A robot car steers by a carriage that runs sideways on a linear guide. Something at each end of the guide must stop the carriage before it runs off.

- The guide is 110 mm long and lies on a 4 mm stainless plate. The plate has an M4 thread 61 mm from the guide's middle, on its centreline, at each end. Outside each thread the plate's edge slants past, 4.6 mm from the thread's middle.
- The carriage is 35 mm long and 27 mm wide. It fills the height from 3 to 13 mm above the plate, but straddles the guide, which is 12 mm wide: over that width it fills only 8.3 to 13 mm. It may travel 37.5 mm each way.
- A steering plate bolted to the carriage passes over the ends, 13 mm above the mounting plate. Nothing may touch it.
- Load: up to 414 N from the stalled servo, along the guide (5.9 N m on an effective lever of 14.2 mm at the stop).
- 400 a year. Dust, no water.

At full travel the carriage's end is 37.5 + 17.5 = 55 mm from the middle, and the thread is at 61. A round bush of 12 mm diameter therefore stops it there, whichever way it is turned. That makes it a simple turned part, parted from 6061 bar.

It is 12 mm high, so it meets the carriage from 8.3 mm up to its own chamfer at 11.7 mm, over 3.4 mm, and clears the steering plate by 1 mm. An 8 mm counterbore, 4 mm deep, sinks the M4 screw's head flush. An M4 x 12 screw then uses the full 4 mm of the mounting plate.

The push acts about 10 mm up and tries to tip the bush: 414 × 10 = 4,140 N mm. Over the 5.7 mm radius of its foot that asks for about 730 N of screw tension, a quarter of the 3,000 N or so that a tightened stainless M4 gives. The foot overhangs the plate's slanting edge by 1.1 mm, but its outermost point, over which it would tip, still stands on the plate.

Slipping asks for more: at a friction of 0.15, 414 / 0.15 = 2,760 N, which leaves little in hand. If the bush does slip, its 4.5 mm hole lets it move 0.25 mm before the screw itself holds it, and the carriage stays on the guide.

The push lands on the 2 mm wall round the screw's head. Taken as a ring of 5 mm mean radius and 4 mm height, that wall bends with 0.24 × 414 × 5 = 497 N mm. Over its 2.67 mm³ this is 186 MPa, below the 240 MPa at which 6061-T6 yields.

CAD program (FreeCAD, mm):

```python
"""Slide stop."""

import FreeCAD as App
import Part
from FreeCAD import Vector

CLEAR = {2.5: 2.9, 3: 3.4, 4: 4.5, 5: 5.5, 6: 6.6}
STOP_D = 12
STOP_H = 12


def spacer(bore, outside, length, edge=0.3):
    body = Part.makeCylinder(outside / 2, length)
    rims = [e for e in body.Edges if isinstance(e.Curve, Part.Circle)]
    body = body.makeChamfer(edge, rims)
    return body.cut(Part.makeCylinder(bore / 2, length))


part = spacer(CLEAR[4], STOP_D, STOP_H)
part = part.cut(Part.makeCylinder(8 / 2, 4, Vector(0, 0, STOP_H - 4)))

result = part
Part.show(result)
```
